A piston swings this finger to press a rubber pad on a moulded part. The datum is the pivot axis: x outward, z up.

- Pivot: a 3 m6 dowel, greased, in a slot 7.8 wide.
- Slot floor: x = −4.2 up to z = 9.5, then x = 3.5 up to the cylinder's mouth, 12.6 in diameter, centred at z = 17. From x = 3 inward the bore is 12.
- The piston's flat face stands at x = 1.1 when open. It pushes outward with up to 73 N and travels 3.2 for a 10 degree swing. Contact should stay above its axis.
- At 10 degrees the finger must stop against the slot floor.
- A return spring, 5.2 outside, ends at x = 6.5, z = −6.7.
- The pad, 19.4 wide and 25 long, has its back at x = 11.5, centred at z = −31.5. Its four rubber studs stand 11 across by 13 along: necks 3.9 by 1.2 long, heads 4.5, length 2.9.
- The part pushes back with up to 33 N at z = −42.
- Yearly need: 2,000, without costly tooling.

At 2,000 a year without costly tooling, milling from 6061-T6 flat bar fits. One side profile carries nearly every working face. Hard anodising protects the nose and the pivot, which is reamed to 3.06 mm and keeps about 0.03 mm of play once coated.

The nose has a 4 mm radius and sits at z = 18.8. It drops to 17.6 at full swing, still above the piston's axis at 17. The waist at x = 4 clears the shallow slot by 0.5 mm.

The lower heel slopes 10 degrees, so it lies flat on the slot floor at the stop. A 6 mm pocket takes the spring and leaves it room to curve.

The plate is 3 mm thick. Its 3.8 mm holes run through a 1 mm land into 5 mm counterbores, which hide the stud heads. Just above the plate the section is about 9 by 3.1 mm: 33 N × 23.5 mm / 14 mm³ = 55 MPa, a fifth of yield.

CAD program (build123d, mm):

```python
"""Finger, one of four on a gripper.

The origin is on the pivot axis, 12.5 out from the gripper's centre line and 10.5 above the underside of its body.
"""

from math import cos, radians, sin, tan
from build123d import *

LEAD_C = 0.3  # mouths of the pivot bore, spring pocket and stud holes
RIM_C = 0.2  # rims of the stud counterbores
BORE_FLOOR = 6.6  # from the centre line
PISTON_L = 7
PIVOT_R = 12.5  # from the centre line
PIVOT_Z = 10.5
PIN_BORE_D = 3.06  # running fit in the finger, 0.03 of play once anodised
SLOT_FLOOR = 8.3  # from the centre line; the closing stop
SWING = 10  # degrees; the pads all but meet
POCKET_D = 6  # leaves the spring room to curve as the finger swings
FINGER_POCKET_X = 6.5  # its floor, from the pivot
FINGER_POCKET_Z = -6.7
FINGER_W = 7.6
FINGER_L = 44  # pivot to tip
BACK_X = 8
TAIL_H = 21.3
TAIL_ANGLE = 28  # from upright
TAIL_KNEE_Z = 11.2
TAIL_KNEE_R = 9
TAIL_TIP_R = 0.3
NOSE_R = 4  # bears on the piston
NOSE_Z = 18.8  # stays above the piston's axis, against the tilt from its downward rub
NOSE_ANGLE = 25
WAIST_X = 4  # clears the shallow slot
WAIST_Z = 6
WAIST_R = 4.5
HEEL_X = -3
HEEL_Z = -PIVOT_Z  # flush with the body's underside
HEEL_R = 0.5
HUB_Z = 2.2
HUB_R = 3
CRANK_Z = -8.4
CRANK_ANGLE = 42  # from level
CRANK_R = 8
SHOULDER_R = 4
THROAT_Z = -18
THROAT_ANGLE = 35  # from level
THROAT_R = 2
PLATE_X = 11.5  # inner face
PLATE_T = 3
PLATE_W = 19.4
PLATE_L = 25
PLATE_CORNER_R = 1
PLATE_C = 0.3  # round its outer face
NECK_R = 2
STUD_PITCH_Y = 11
STUD_PITCH_Z = 13
STUD_HOLE_D = 3.8
STUD_CBORE_D = 5
STUD_LAND = 1  # plate left under the counterbore
NOSE_X = BORE_FLOOR + PISTON_L - PIVOT_R
PLATE_TOP = PLATE_L - FINGER_L
PAD_Z = PLATE_L / 2 - FINGER_L
LAND_Z = (SLOT_FLOOR - PIVOT_R - HEEL_X * cos(radians(SWING))) / sin(radians(SWING))  # below this the heel lies flat on the slot's floor at full swing


def slope(angle):
    return tan(radians(angle))


def rounded_face(corners):
    """A face through corners (x, y, radius)."""
    with BuildSketch(mode=Mode.PRIVATE) as outline:
        with BuildLine():
            Polyline([corner[:2] for corner in corners], close=True)
        make_face()
        for x, y, radius in corners:
            if radius:
                fillet(outline.vertices().sort_by_distance((x, y, 0))[0], radius)
    return outline.sketch


def finger_corners():
    """The finger from the side, anticlockwise from the tip: (x, z, radius)."""
    outer = PLATE_X + PLATE_T
    nose = NOSE_X - NOSE_R * (1 / cos(radians(NOSE_ANGLE)) - 1)
    return [
        (PLATE_X, -FINGER_L, 0),
        (outer, -FINGER_L, 0),
        (outer, CRANK_Z - (outer - BACK_X) * slope(CRANK_ANGLE), SHOULDER_R),
        (BACK_X, CRANK_Z, CRANK_R),
        (BACK_X, TAIL_KNEE_Z, TAIL_KNEE_R),
        (BACK_X - (TAIL_H - TAIL_KNEE_Z) * slope(TAIL_ANGLE), TAIL_H, TAIL_TIP_R),
        (nose + (TAIL_H - NOSE_Z) * slope(NOSE_ANGLE), TAIL_H, TAIL_TIP_R),
        (nose, NOSE_Z, NOSE_R),
        (WAIST_X, NOSE_Z - (WAIST_X - nose) / slope(NOSE_ANGLE), WAIST_R),
        (WAIST_X, WAIST_Z, WAIST_R),
        (HEEL_X, HUB_Z, HUB_R),
        (HEEL_X, LAND_Z, 0),
        (HEEL_X + (LAND_Z - HEEL_Z) * slope(SWING), HEEL_Z, HEEL_R),
        (PLATE_X - (HEEL_Z - THROAT_Z) / slope(THROAT_ANGLE), HEEL_Z, WAIST_R),
        (PLATE_X, THROAT_Z, THROAT_R),
    ]


def plate_corners(top):
    """Plate and arm from outside, up to the height top: (y, z, radius)."""
    arm, plate = FINGER_W / 2, PLATE_W / 2
    side = [(plate, -FINGER_L, PLATE_CORNER_R), (plate, PLATE_TOP, PLATE_CORNER_R), (arm, PLATE_TOP, NECK_R), (arm, top, 0)]
    return side + [(-y, z, r) for y, z, r in reversed(side)]


arm = FINGER_W / 2
with BuildPart() as outline:
    with BuildSketch(Plane.YZ.offset(PLATE_X + PLATE_T)):
        add(rounded_face(plate_corners(FINGER_L)))
    extrude(amount=FINGER_L, dir=(-1, 0, 0))
    chamfer(outline.faces().sort_by(Axis.X)[-1].edges(), PLATE_C)
with BuildPart() as finger:
    # Side profile, narrowed to the arm above the plate
    with BuildSketch(Plane.XZ):
        add(rounded_face(finger_corners()))
    extrude(amount=PLATE_W, both=True)
    add(outline.part, mode=Mode.INTERSECT)

    # Pivot, spring pocket and the holes for the pad's studs
    with Locations(Plane.XZ.offset(arm), Plane.XZ.offset(-arm).reverse()):
        CounterSinkHole(PIN_BORE_D / 2, PIN_BORE_D / 2 + LEAD_C, arm, 90)
    with Locations(Plane((HEEL_X, 0, FINGER_POCKET_Z), z_dir=(-1, 0, 0))):
        CounterSinkHole(POCKET_D / 2, POCKET_D / 2 + LEAD_C, FINGER_POCKET_X - HEEL_X, 90)
    with Locations(Plane((PLATE_X + PLATE_T, 0, PAD_Z), x_dir=(0, 1, 0), z_dir=(1, 0, 0))):
        with GridLocations(STUD_PITCH_Y, STUD_PITCH_Z, 2, 2):
            CounterSinkHole(STUD_CBORE_D / 2, STUD_CBORE_D / 2 + RIM_C, PLATE_T - STUD_LAND, 90)
    with Locations(Plane((PLATE_X, 0, PAD_Z), x_dir=(0, 1, 0), z_dir=(-1, 0, 0))):
        with GridLocations(STUD_PITCH_Y, STUD_PITCH_Z, 2, 2):
            CounterSinkHole(STUD_HOLE_D / 2, STUD_HOLE_D / 2 + LEAD_C, STUD_LAND, 90)

result = finger.part
```
